- Moving knife of a plastic granulator, two end to end in each of three rows: 240 a year.
- Datum: middle of the cutting edge, which runs at radius 210 and 10.4 m/s.
- It lies on a flat seat that runs inward and back at 50 degrees to the tangent. Two carriers, 80 mm wide, support it at ±100 mm along the edge, starting 28 mm behind it.
- Fixed M16 threads in the seat, 64 mm behind the edge, at ±77 and ±123 mm. Hardened washers, 45 mm across.
- Stops on the carriers, 114 mm behind the edge and 18 mm high, at ±100 mm.
- Length available: 400 mm.
- Edge force up to 6.9 kN, with shocks and dirt in the plastic.
- At least 7 mm can be ground off in its life, and the edge returns to the same radius each time.

The edge must last against dirty plastic and survive many regrinds, so the knife is D2, milled soft, then hardened through and ground. It measures 396 x 100 x 22 mm.

The edge is ground to 40 degrees. On a seat at 50 degrees to the tangent that leaves 10 degrees of clearance behind the edge.

The four screw holes are slots, 17.5 mm wide with 9 mm between their end centres. As the edge is ground back, the knife moves outward by up to 8 mm under the same screws, and the 45 mm washers still cover the slots.

Two M8 threads in the back, at ±100 mm, take setting screws whose heads meet the stops. The width is set in a gauge off the machine, and the knife then drops into place at the right radius.

CAD program (CadQuery, mm):

```python
"""Rotor knife. New or reground, it is set in a gauge by the two screws in its back, whose heads then bear on the carriers' stops."""

import math
import cadquery as cq


PITCH = {4: 0.7, 5: 0.8, 6: 1, 8: 1.25, 10: 1.5, 12: 1.75, 16: 2, 20: 2.5}
CLEAR = {4: 4.5, 5: 5.5, 6: 6.6, 8: 9, 10: 11, 12: 13.5, 16: 17.5}  # ISO 273, medium
SIDES = (1, -1)  # right, left
KNIFE_L = 396
KNIFE_W = 100
KNIFE_T = 22
KNIFE_BEVEL = 40
KNIFE_BOLT_S = 64
KNIFE_BOLT_PAIR = 46
KNIFE_SLOT = 9
STAR_STEP = 200
KNIFE_BOLTS = [a * STAR_STEP / 2 + b * KNIFE_BOLT_PAIR / 2 for a in SIDES for b in SIDES]


def both(half):
    return (-half, half)


def tap(body, plane, points, size, depth):
    """A blind thread; its core hole goes three pitches deeper."""
    return (
        body.copyWorkplane(cq.Workplane(plane))
        .pushPoints(points)
        .hole(size, depth)
        .pushPoints(points)
        .hole(size - PITCH[size], depth + 3 * PITCH[size])
    )


knife = (
    cq.Workplane("XY")
    .polyline([(0, 0), (KNIFE_W, 0), (KNIFE_W, -KNIFE_T), (KNIFE_T / math.tan(math.radians(KNIFE_BEVEL)), -KNIFE_T)])
    .close()
    .extrude(KNIFE_L / 2, both=True)
)
slots = (
    cq.Workplane("XZ")
    .pushPoints([(KNIFE_BOLT_S + KNIFE_SLOT / 2 - 1, z) for z in KNIFE_BOLTS])
    .slot2D(KNIFE_SLOT + CLEAR[16], CLEAR[16])
    .extrude(KNIFE_T)
)
knife = knife.cut(slots)
back = cq.Plane(origin=(KNIFE_W, -KNIFE_T / 2, 0), xDir=(0, 1, 0), normal=(1, 0, 0))
knife = tap(knife, back, [(0, z) for z in both(STAR_STEP / 2)], 8, 20)

result = knife
```
